A toy robot's face sits behind a clear domed visor and carries two separate ring-shaped eyes; 60,000 are needed a year. The visor has a round seat 19.0 mm across and 0.9 mm deep, open at the back, beyond which its inside domes up to 4.8 mm above the seat's rear plane, and the head lies directly behind that plane. Each eye is 5.2 mm across and 1.3 mm thick with a 2.4 mm hole, and belongs 3.45 mm to either side of the centre and 1.2 mm above it; a child presses the eyes on and then the face into the visor, without glue, and nothing loads it afterwards.

The plate has to hold itself in the visor and hold the eyes, with only finger pressure. I mould it in ABS as a shallow dome. Its rim is 19.1 mm across, 0.1 tight in the seat, and straight for the full 0.9 mm depth. The dome rises to 2.3 mm, which leaves 2.5 mm under the middle of the visor.

The eyes need flat ground, so each gets a 5.4 mm seat at 1.8 mm height. A peg with four crush ribs, 2.5 mm over the ribs, grips the eye's 2.4 mm hole. It is 1.1 mm tall and ends 0.2 mm below the eye's front.

The back is hollowed by 0.7 mm, so the middle is 1.6 mm thick. The gate sits in that hollow, where its mark touches neither the head nor the fitting rim.

The part in CadQuery (millimetres):

```python
"""Face plate."""

from math import cos, degrees, radians, sin, sqrt
import cadquery as cq

TIGHT = 0.1  # a press fit is this much larger than its hole: small ones on four crush ribs only
RIB_WIDTH, RIB_ROOM = 0.3, 0.16  # a crush rib, and the clearance between the ribs
PLAY = 0.2  # running clearance
LEAD_IN = 0.3


def polar(radius, angle):
    return radius * cos(radians(angle)), radius * sin(radians(angle))


def bow(radius, start, end):
    """For threePointArc: an arc between two angles."""
    return polar(radius, (start + end) / 2), polar(radius, end)


def cap_radius(radius, height):
    """The radius of the sphere whose cap has that base radius and height."""
    return (radius**2 + height**2) / (2 * height)


def crown(radius, base, apex):
    """For threePointArc: the arc of a dome from its rim at (radius, base) to the axis."""
    sphere = cap_radius(radius, apex - base)
    return (radius / 2, apex - sphere + sqrt(sphere**2 - radius**2 / 4)), (0, apex)


FACE_D = 19
FACE_RIM, FACE_APEX, FACE_HOLLOW = 0.9, 2.3, 0.7
EYE_D, EYE_BORE, EYE_HEIGHT, EYE_SEAT, EYE_PLACES = 5.2, 2.4, 1.3, 1.8, [(3.45, 1.2), (-3.45, 1.2)]


def ribbed_pin(hole, base, top, lead=LEAD_IN):
    """A pin that grips in a plain hole of that size."""
    body, crest = hole - RIB_ROOM, hole + TIGHT
    land, foot = degrees(RIB_WIDTH / crest), degrees((RIB_WIDTH + RIB_ROOM) / body)
    outline = cq.Workplane("XY", origin=(0, 0, base)).moveTo(*polar(crest / 2, land - 45))
    for turn in (0, 90, 180, 270):
        outline = (
            outline.lineTo(*polar(body / 2, turn - 45 + foot))
            .threePointArc(*bow(body / 2, turn - 45 + foot, turn + 45 - foot))
            .lineTo(*polar(crest / 2, turn + 45 - land))
            .threePointArc(*bow(crest / 2, turn + 45 - land, turn + 45 + land))
        )
    envelope = (
        cq.Workplane("XY", origin=(0, 0, base))
        .circle(hole / 2 + TIGHT)
        .extrude(top - base)
        .faces(">Z")
        .chamfer(lead + TIGHT)
    )
    return outline.close().extrude(top - base).intersect(envelope)


radius = (FACE_D + TIGHT) / 2
hollow = (
    cq.Workplane("XZ")
    .lineTo(radius - 3, 0)
    .threePointArc(*crown(radius - 3, 0, FACE_HOLLOW))
    .close()
    .revolve(360, (0, 0, 0), (0, 1, 0))
)
eye_bores = (
    cq.Workplane("XY", origin=(0, 0, EYE_SEAT))
    .pushPoints(EYE_PLACES)
    .circle((EYE_D + PLAY) / 2)
    .extrude(FACE_APEX + 1 - EYE_SEAT)
)
eye_seats = (
    cq.Workplane("XY", origin=(0, 0, EYE_SEAT - 0.7))
    .pushPoints(EYE_PLACES)
    .circle((EYE_D + PLAY) / 2)
    .extrude(0.7)
)
peg = ribbed_pin(EYE_BORE, EYE_SEAT, EYE_SEAT + EYE_HEIGHT - 0.2)

part = (
    cq.Workplane("XZ")
    .lineTo(radius, 0)
    .lineTo(radius, FACE_RIM)
    .threePointArc(*crown(radius, FACE_RIM, FACE_APEX))
    .close()
    .revolve(360, (0, 0, 0), (0, 1, 0))
    .cut(hollow)
    .cut(eye_bores)
    .union(eye_seats)
)
for x, y in EYE_PLACES:
    part = part.union(peg.translate((x, y, 0)))

result = part
```
